Wet clippings and grit must be kept out of the ball bearing in a mower's caster wheel, on the side where the axle pin's head lies open. From the wheel's side face, the bore is 19 mm across and at least 2 mm deep with a small chamfer at its mouth, and the pin's head, 10.5 mm across, comes to 2.7 mm below the face and stands still while the wheel and this cap turn round it. It is pressed in by thumb and can be pried out for service; 60,000 are wanted each year.

A soft plug does this without a groove or a clip. EPDM stands up to sun and water, and it takes up the moulded bore's scatter.

The rim is 19.6 mm across at the top and 19.5 mm lower down, in a 19 mm bore, so it is squeezed by at least 0.25 mm all round and grips by friction. Its lower edge tapers to 18.4 mm, which lets it start into the bore by hand.

The pin's head does not turn with the wheel, so the cap must not touch it. The middle is only 1.4 mm thick and ends 1.3 mm above the head. The rim goes down to 2 mm, but it lies outside a radius of 7.9 mm, clear of the head's 5.25 mm. The top is flat and flush with the wheel, so grass finds no edge to catch.

The piece is pressed in a plain two-part mould, parted at its face.

The model, in FreeCAD:

```python
"""Caster cap."""

import FreeCAD as App
import Part
from FreeCAD import Vector


def section(corners):
    """A half section (r, z), to be revolved about z."""
    points = [Vector(r, 0, z) for r, z in corners]
    return Part.Face(Part.makePolygon(points + [points[0]]))


cap = section([(0, 0), (9.8, 0), (9.75, -1.6), (9.2, -2), (8, -2), (7.9, -1.4), (0, -1.4)]).revolve(
    Vector(0, 0, 0), Vector(0, 0, 1), 360)

result = cap
Part.show(result)
```
